On a palm-sized aircraft the radio receiver rides above the rear end of the main circuit board. This part fixes it there. The datum is the centre of the main board's four mounting holes, on its top face, with x to the left and y to the rear.

- The receiver is a flat board 18 × 9.5 mm, weighing 0.75 g, centred at (2.4, 15.4). Its highest part is 2.2 mm above its underside.
- The main board ends at y = 20.6 and is 22 mm wide behind y = 15. Low electronic parts occupy it ahead of about y = 13.5, and the receiver must not touch them.
- Propellers pass 7.5 mm above the main board.
- No screws or holes are available. Crashes and motor vibration are constant.
- Make 3,000 a year.

With no holes to use, adhesive has to hold the receiver, and a soft layer keeps vibration from it. Foam tape with adhesive on both faces does both jobs. It is die cut from the roll.

The free strip behind the electronics is about 7 mm deep, so the pad is 6 mm from front to rear. It is 19.5 mm long, slightly more than the receiver's width, so the receiver is held along its whole length. Behind y = 15 the pad's left end overhangs the board by about 1.2 mm. The overlap is about 108 mm². Even at 500 g the 0.75 g receiver pulls with only 3.7 N, or 0.03 MPa on average. The receiver's middle lies 1.5 mm ahead of the pad's, so a pull straight up reaches 2.5 times that, about 0.09 MPa, along the pad's front edge. Acrylic foam tape bears about 0.5 MPa in a brief pull.

The thickness is 3 mm. It lifts the receiver's front third over the low parts, and the receiver's top then stands 5.2 mm above the board, 2.3 mm below the propellers. The corners have a 1 mm radius, which peels less readily than a sharp point.

The model, in CadQuery:

```python
"""Receiver pad. The origin is the centre of its underside, which lies on the main board's top face at x = 2.4, y = 16.9 from the datum."""

import cadquery as cq

FOAM_W = 19.5
FOAM_L = 6
FOAM_T = 3
FOAM_R = 1

result = (
    cq.Workplane("XY")
    .rect(FOAM_W, FOAM_L)
    .extrude(FOAM_T)
    .edges("|Z")
    .fillet(FOAM_R)
)
```
